Vacuum flanges of 240 mm diameter are pulled onto their O-rings by six of these parts each, one M8 screw per part. The flange's back stands 15.9 mm above the surface that supports the part's outer end, and has a groove of 225 to 235 mm diameter, 2 mm deep; the screw stands 11 mm outside the rim, and a 210 mm tube rises from the flange. Each part must press into the groove with about 0.5 kN, enough to flatten a 5.3 mm O-ring and to hold 0.25 bar of overpressure during venting; it sits in room air, is removed for cleaning, and 120 are needed a year.

The claw is a lever: the screw pulls in the middle, a tooth presses on the flange and a heel stands on the support. All its shape lies in one profile, so I mill it from 6061, 20 mm wide, and drill one 8.4 mm hole.

The tooth is 3.2 mm thick in a 5 mm groove, because it is straight and the groove is curved. Behind it the claw stays 0.5 mm off the flange's back and 1 mm off its rim, so only the tooth bears. The sole is relieved by 1.5 mm, so that only the outer 5 mm stands.

With the tooth 16.6 mm from the screw and the heel 7.5 mm, 0.5 kN at the tooth takes 0.5 × 24.1 / 7.5 = 1.6 kN in the screw, which is little for M8. The weakest section is the 8.6 mm high nose: 500 × 6.6 / (20 × 8.6² / 6) = 13 MPa.

The part in FreeCAD (millimetres):

```python
"""Claw."""

import FreeCAD as App
import Part
from FreeCAD import Vector

ISO_T = 12
WEB = 3.9
CLAW_TOOTH = 2
CLAW_W = 20
CLAW_H = 25
CLAW_BOLT = 11


def prism(outline, start, end):
    """Extrudes an outline between two heights over a plane."""
    points = [Vector(x, -start, z) for x, z in outline]
    section = Part.Face(Part.makePolygon(points + points[:1]))
    return section.extrude(Vector(0, start - end, 0))


def drill(shape, d, start, end, points=((0, 0),)):
    return shape.cut([Part.makeCylinder(d / 2, end - start, Vector(x, y, start)) for x, y in points])


TOOTH_X, CLAW_CHEEK, HEEL_X, CLAW_TOP = (-7.2, -4), 1, (16, 21), CLAW_H - ISO_T - WEB
CLAW_THROAT, HEEL_H, CLAW_BEVELS, CLAW_HOLE = 0.5, 1.5, (3, 1), 8.4


def claw_blank(heel=ISO_T + WEB):
    """ISO-K claw; the origin is on the rim of the flange's back, and the tooth lies in its groove."""
    (nose, tooth), (instep, back), sole = TOOTH_X, HEEL_X, HEEL_H - heel
    return prism([(nose, -CLAW_TOOTH), (tooth, -CLAW_TOOTH), (tooth, CLAW_THROAT), (CLAW_CHEEK, CLAW_THROAT), (CLAW_CHEEK, sole), (instep, sole), (instep, -heel), (back, -heel),
                  (back, CLAW_TOP - CLAW_BEVELS[1]), (back - CLAW_BEVELS[1], CLAW_TOP), (nose + CLAW_BEVELS[0], CLAW_TOP), (nose, CLAW_TOP - CLAW_BEVELS[0])], -CLAW_W / 2, CLAW_W / 2)


piece = claw_blank()
piece = drill(piece, CLAW_HOLE, -CLAW_H, CLAW_TOP, [(CLAW_BOLT, 0)])

result = piece
Part.show(result)
```
